Part of a worn measuring glove: it joins a finger's base pivot, in front of the finger, to its outer pivot behind it. 900 a year.

Datum: the base axis, along x. Headings count from the line to the outer axis, positive toward the fingertip.

- The outer axis is parallel, 43 mm away.
- On each axis turns a barrel, 7.5 mm across, x -3.8 to 4.6. From the -x side come a sensor cartridge, 6.5 x 5 mm, with its front at x -5.2; a 5 mm bush with a 6.1 x 0.3 mm flange; and, beyond the barrel, a 5 x 1.6 mm bush and a 5 x 1.5 mm bearing.
- Stops: each barrel has two lands that need 45° faces, 1.485 mm from its axis and on a 3 mm lever, centred on heading -19° at the base and 295° at the outer axis. 1.3 N m, and as much when the finger is pushed sideways.
- A cover on the -x side: M1.6 screws 5.5 mm from the base axis along -19°, 2.1 mm to each side; a 2.6 mm peg 6.2 mm from the outer axis along 224°, 2.1 mm toward 314°.

The stop presses 1,300 / 3 = 430 N on a narrow land, about 60 MPa. That rules out printed nylon, so the link is milled from 7075-T6.

Each end is a yoke with a gap of 8.8 mm, which leaves the barrel 0.2 mm on each side. One 5.02 mm bore takes the near bush, the far bush and the bearing, so a single reamer lines them up. It ends blind, which keeps the far side closed. The cheeks are 7.8 mm across and leave 0.65 mm round the cartridge, which shows through a window.

The bridge between the cheeks carries a ridge with 45° flanks, on which the barrel's lands lie flat. At the outer end the bridge stands at 295°, and a web ties it to the arm.

The arm is 7.2 x 2 mm and runs in two legs round a knee. Its weak way is sideways: 1,300 / 4.8 = 270 MPa in the plain arm and 1,300 / 3.5 = 370 MPa beside the peg's seat, against a yield of about 500. The cover's peg drops into a shallow seat with a screw hole behind it.

The part in CadQuery (millimetres):

```python
"""Long link."""

import math
import cadquery as cq

ENCODER_D, ENCODER_L = 6.5, 5.0
BOND = 0.02  # play for retaining compound, of the kind that lets go when warmed
BEARING_D = 5.0
BEARING_W = 1.5
SIDE_PLAY = 0.2
LEAD_IN = 0.15
REAM_STOCK = 0.2
REAM_SHORT = 0.5
BARREL = (-3.8, 4.6)
CHEEK_D = 7.8
RIDGE_AT, RIDGE_FLAT = 2.4, 0.3  # a long yoke's bridge is a ridge with flanks at 45 deg: its crest from the axis, and half its width
SLOT = (BARREL[0] - SIDE_PLAY, BARREL[1] + SIDE_PLAY)  # the gap of a long yoke
YOKE_WALL, YOKE_FLANGE = 0.9, 0.3  # the near cheek's wall, and the flange of its bush, on which the cartridge stops
YOKE_FACE = SLOT[0] - YOKE_WALL - YOKE_FLANGE
YOKE_BACK, YOKE_END = YOKE_FACE - ENCODER_L, 10.0
BUSH_L, FAR_STOCK = 1.6, 0.52  # a long yoke's bush; the bearing behind it stops where the reamer ended
MICRO_CLEAR = 1.4
FINE = 1.6
PITCH = {1.6: 0.35, 2: 0.4}
PILOT = {1.6: 1.25, 2: 1.6}
LINK_LONG = 43.0
LEG_1, LEG_2 = -19, 44  # headings of the link's two legs against its chord
ARM_W, ARM_T, KNEE_R = 7.2, 2.0, 9.0
BRIDGE_END, ROOT_R, NOSE_R = 7.8, 2.0, 1.2
OUTER_HEADING, OUTER_BRIDGE = 295, (6.4, 5.4)  # the outer yoke's bridge stands behind the finger: length and width
WINDOW_TO, WINDOW_BACK = -6.6, 1.4  # the encoder shows through this window
PEG_AT = (6.2, 2.1)
PEG = (2.6, 1.3)
PEG_PLAY = 0.2
COVER_SCREW = (5.5, 2.1)


def polar(r, angle, about=(0, 0)):
    return about[0] + r * math.cos(math.radians(angle)), about[1] + r * math.sin(math.radians(angle))


def span(points, a, b):
    """A prism along x, from a to b; the points are in y and z."""
    return cq.Workplane("YZ", origin=(a, 0, 0)).polyline(points).close().extrude(b - a)


def placed(body, at, heading):
    """Turns a body about the x axis to a heading, and moves it to a yoke's axis."""
    return body.rotate((0, 0, 0), (1, 0, 0), heading).translate((0, *at))


def on_flank(along, side=1):
    """A point so far down one flank of a ridge that stands at +u."""
    u, v = polar(along, 45, (RIDGE_AT, RIDGE_FLAT))
    return u, side * v


def yoke_gap():
    """The slot for a barrel, which leaves the bridge's ridge standing."""
    wide = on_flank(8)[1]
    return span([on_flank(8, -1), on_flank(0, -1), on_flank(0), on_flank(8), (-wide, wide), (-wide, -wide)], *SLOT)


def yoke_bores():
    """A long yoke: the cartridge's seat, and in line with it those of the near bush, the far bush and the far bearing."""
    stop = YOKE_FACE + YOKE_FLANGE
    end = SLOT[1] + BUSH_L + BEARING_W
    seat_r, bearing_r = ENCODER_D / 2, (BEARING_D + BOND) / 2
    return (
        cq.Workplane("XY")
        .polyline([
            (YOKE_BACK, 0),
            (YOKE_BACK, seat_r + LEAD_IN),
            (YOKE_BACK + LEAD_IN, seat_r),
            (stop - REAM_SHORT, seat_r),
            (stop - REAM_SHORT, seat_r - REAM_STOCK / 2),
            (stop, seat_r - REAM_STOCK / 2),
            (stop, bearing_r),
            (end, bearing_r),
            (end, bearing_r - FAR_STOCK / 2),
            (end + REAM_SHORT, bearing_r - FAR_STOCK / 2),
            (end + REAM_SHORT, 0),
        ])
        .close()
        .revolve(360, (0, 0, 0), (1, 0, 0))
    )


def knee(length):
    return polar(length * math.sin(math.radians(LEG_2)) / math.sin(math.radians(LEG_2 - LEG_1)), LEG_1)


def link_yokes(length):
    """Each yoke's axis, and the heading of its leg."""
    return [((0, 0), LEG_1), ((length, 0), LEG_2 + 180)]


def link_bridges(length):
    """Each yoke's axis, and the heading of its bridge."""
    return [((0, 0), LEG_1), ((length, 0), OUTER_HEADING)]


def in_yoke(yoke, along, across=0):
    return polar(across, yoke[1] + 90, polar(along, yoke[1], yoke[0]))


def leg_strip(length, width, start=0):
    """A strip along both legs of a link, round the knee."""
    first, last = link_yokes(length)
    mitre = width / 2 / math.cos(math.radians(LEG_2 - LEG_1) / 2)
    inner, outer = (polar(s * mitre, (LEG_1 + LEG_2) / 2 + 90, knee(length)) for s in (1, -1))
    corners = [
        in_yoke(first, start, -width / 2),
        outer,
        in_yoke(last, start, width / 2),
        in_yoke(last, start, -width / 2),
        inner,
        in_yoke(first, start, width / 2),
    ]
    middle = YOKE_BACK + ARM_T / 2
    return (
        span(corners, YOKE_BACK, YOKE_BACK + ARM_T)
        .edges(cq.selectors.NearestToPointSelector((middle, *outer)))
        .fillet(KNEE_R + width / 2)
        .edges(cq.selectors.NearestToPointSelector((middle, *inner)))
        .fillet(KNEE_R - width / 2)
    )


def arm(length):
    """Both legs and cheeks, with a web from the second leg to the outer yoke's bridge."""
    leg, bridge = link_yokes(length)[1], link_bridges(length)[1]
    body = leg_strip(length, ARM_W, 2)
    for at, heading in link_yokes(length):
        body = body.union(placed(yoke_cheek(ARM_T), at, heading))
    web = [leg[0], in_yoke(leg, BRIDGE_END, ARM_W / 2), in_yoke(bridge, OUTER_BRIDGE[0], -OUTER_BRIDGE[1] / 2)]
    return body.union(span(web, YOKE_BACK, YOKE_BACK + ARM_T))


def yoke_cheek(thick, end=BRIDGE_END, width=ARM_W):
    """The cheek, which narrows to the end of the bridge."""
    lean = math.degrees(math.asin(CHEEK_D / 2 / math.hypot(end, width / 2)) - math.atan2(width / 2, end))
    return (
        cq.Workplane("YZ", origin=(YOKE_BACK, 0, 0))
        .moveTo(*polar(CHEEK_D / 2, 90 - lean))
        .threePointArc((-CHEEK_D / 2, 0), polar(CHEEK_D / 2, lean - 90))
        .lineTo(end, -width / 2)
        .lineTo(end, width / 2)
        .close()
        .extrude(thick)
    )


def yoke_head(*bridge):
    """Both cheeks and the bridge, along x, with the bridge toward +y."""
    return yoke_cheek(YOKE_END - YOKE_BACK, *bridge).faces(">X").edges().fillet(NOSE_R)


def root_blend():
    """From the base yoke's bridge into the arm."""
    u, v = YOKE_BACK + ARM_T + ROOT_R, BRIDGE_END + ROOT_R
    return (
        cq.Workplane("XY")
        .moveTo(u - ROOT_R, BRIDGE_END)
        .lineTo(u, BRIDGE_END)
        .threePointArc(polar(ROOT_R, 225, (u, v)), (u - ROOT_R, v))
        .close()
        .extrude(ARM_W / 2, both=True)
    )


def cover_fixings(length):
    """The cover's two screws at the base yoke."""
    return [in_yoke(link_yokes(length)[0], COVER_SCREW[0], side * COVER_SCREW[1]) for side in (1, -1)]


def drilled(points, d, depth):
    """Holes from the link's back."""
    return cq.Workplane("YZ", origin=(YOKE_BACK, 0, 0)).pushPoints(points).circle(d / 2).extrude(depth)


length = LINK_LONG

body = arm(length).union(placed(root_blend(), (0, 0), LEG_1))
for (at, heading), bridge in zip(link_bridges(length), ((), OUTER_BRIDGE)):
    body = body.union(placed(yoke_head(*bridge), at, heading))
    body = body.cut(placed(yoke_gap(), at, heading))

window = span([(-9, -9), (WINDOW_BACK, -9), (WINDOW_BACK, 9), (-9, 9)], YOKE_BACK - 1, WINDOW_TO)
for at, heading in link_yokes(length):
    body = body.cut(placed(window, at, heading))
    body = body.cut(placed(yoke_bores(), at, 0))

# A tapped hole stands at its major diameter, and its pilot goes three pitches on
body = body.cut(drilled(cover_fixings(length), FINE, 3.5))
body = body.cut(drilled(cover_fixings(length), PILOT[FINE], 3.5 + 3 * PITCH[FINE]))

cover_peg = in_yoke(link_yokes(length)[1], *PEG_AT)
body = body.cut(drilled([cover_peg], PEG[0] + PEG_PLAY, PEG[1]))
body = body.cut(drilled([cover_peg], MICRO_CLEAR, ARM_T))

result = body
```
